Three motor wires lie side by side along the top of a quadcopter's rear arm, right under the propeller. They need covering against stones, twigs and blade splinters.

- Wires: 2.2 mm in diameter, 2.25 mm apart between centres.
- The arm's strut is flat on top and 9 mm wide.
- Measured from the motor's axis, the wires come down onto the strut at 35 mm. By 175 mm they have risen again, to cross a plate 3 mm thick whose edge lies at about 178 mm.
- The cover must come off when an arm is changed, with the wires still soldered at both ends.
- Sun, dust, damp grass and vibration.
- Two per craft, 3,000 a year.

The wires stay soldered, so the cover has to be open along one side; a tube would trap them. A plain channel does it. Its section never changes, so it is extruded in PC-ABS and sawn to length.

Three wires side by side measure 2 x 2.25 + 2.2 = 6.7 mm. The channel is 7.2 wide inside and 2.9 high, which leaves 0.25 at each side and 0.7 above. With 0.9 mm walls it comes to 9 mm outside, exactly the strut's width. The outer top corners are cut back 1.2 mm, so twigs slide off, and small fillets of material stiffen the inner corners.

At 122 mm long and set 39 mm from the motor's axis, it ends at 161 mm. The wires have 14 mm left in which to climb to the plate. It is glued on its two edges, 2 x 0.9 x 122 = 220 mm², with neutral-cure silicone, which holds a light cover and is soft enough to be peeled off; a rigid glue such as epoxy isn't.

The model, in build123d:

```python
"""Rear wire guard. x = 0 is its end nearest the motor, 39 mm from the motor's axis; z = 0 is the strut's top."""

from build123d import *

GUARD_W, GUARD_H, GUARD_WALL, GUARD_EDGE = 9, 3.8, 0.9, 1.2
REAR_GUARD = (39, 122)


def whole(half):
    """The corners of a symmetric outline from those of its half at positive x."""
    return [*half, *((-x, *rest) for x, *rest in reversed(half))]


def guard_section():
    out, inner, roof = GUARD_W / 2, GUARD_W / 2 - GUARD_WALL, GUARD_H - GUARD_WALL
    half = [(inner - 0.6, roof), (inner, roof - 0.6), (inner, 0), (out, 0), (out, GUARD_H - GUARD_EDGE), (out - GUARD_EDGE, GUARD_H)]
    return whole(half)


length = REAR_GUARD[1]

with BuildPart() as guard:
    with BuildSketch(Plane.YZ):
        Polygon(*guard_section(), align=None)
    extrude(amount=length, dir=(1, 0, 0))

result = guard.part
```
